A ceramic piston, 5 mm thick, leaves its pump head through a lip seal. I need the part that holds the seal in place. Take the face on which the seal rests as zero and measure outward.

The seal is 2 mm thick and 12.8 mm wide. The bore around it is 13 mm, and opens into an M14 x 1 thread that runs from 2.5 to 9 mm, where the head ends. After assembly the head's end sits in a 20 mm hole, and a turning collar comes as close as 16 mm. The seal is tightened by fingers before that, and must be felt to tighten, not run against a stop.

The piston turns and strokes at up to 1,200 rpm and may not touch metal. Salt solution can creep past a worn seal. A machine has eight pumps, so 160 a year.

It is a hollow screw, turned from 316 in one set-up because of the salt: 12 mm long, from the seal's back at 2 mm to 14 mm, so the collar passes with 2 mm to spare.

The 5.6 mm bore leaves 0.3 mm all round the piston. An 11.5 mm nose enters the 13 mm bore and presses the seal. Behind it comes 5 mm of M14 x 1, five turns, which is plenty for finger force, then a 12 mm neck where the threading tool runs out.

The head is 17 mm wide, to go into the 20 mm hole, and 3.5 mm thick, with a knurl for the fingers. It stays 1.5 mm off the pump head's end, so the force goes into the seal and there is travel left to tighten it as it wears. For that the pump head must be lifted out of its hole, as fingers can't reach the nut inside it.

CAD program (build123d, mm):

```python
"""Seal nut. The face on which the seal rests lies at z = 61, and outward is toward -z."""

from build123d import *

CRADLE_Z = 47
CRADLE_T = 8
HEAD_Z0 = CRADLE_Z + CRADLE_T
HEAD_PILOT_L = 3
LINER_Z = (61, 89)
GLAND_THREAD = 14
GLAND_DEPTH = 6.5
SEAL_T = 2
GLAND_D, GLAND_Z, GLAND_HEAD, GLAND_NECK, GLAND_NOSE, GLAND_BORE = 17, 47, 3.5, 12, 11.5, 5.6
X = Vector(1, 0, 0)
Z = Vector(0, 0, 1)


def outline(points, plane=Plane.XY):
    """Sketch: a polygon."""
    with BuildSketch(plane) as sketch:
        with BuildLine():
            Polyline(*points, close=True)
        make_face()
    return sketch.sketch


def turned(points, axis=Axis.Z, mode=Mode.ADD):
    """Revolves a profile of (radius, length) about an axis."""
    revolve(outline(points, Plane(axis.position, Z if axis.direction == X else X, (Z if axis.direction == X else X).cross(axis.direction))), axis, mode=mode)


def gland_profile():
    """Radius and height, from the head, whose knurl is not drawn, to the nose that presses the seal."""
    head, start, end, nose = GLAND_Z + GLAND_HEAD, HEAD_Z0 - HEAD_PILOT_L + 0.5, HEAD_Z0 - HEAD_PILOT_L + GLAND_DEPTH - 1, LINER_Z[0] - SEAL_T
    return [(GLAND_D / 2, GLAND_Z), (GLAND_D / 2, head), (GLAND_NECK / 2, head), (GLAND_NECK / 2, start), (GLAND_THREAD / 2, start),
            (GLAND_THREAD / 2, end - 0.75), (GLAND_THREAD / 2 - 0.75, end), (GLAND_NOSE / 2, end), (GLAND_NOSE / 2, nose)]


with BuildPart() as nut:
    turned([(GLAND_BORE / 2, GLAND_Z), *gland_profile(), (GLAND_BORE / 2, LINER_Z[0] - SEAL_T)])

result = nut.part
```
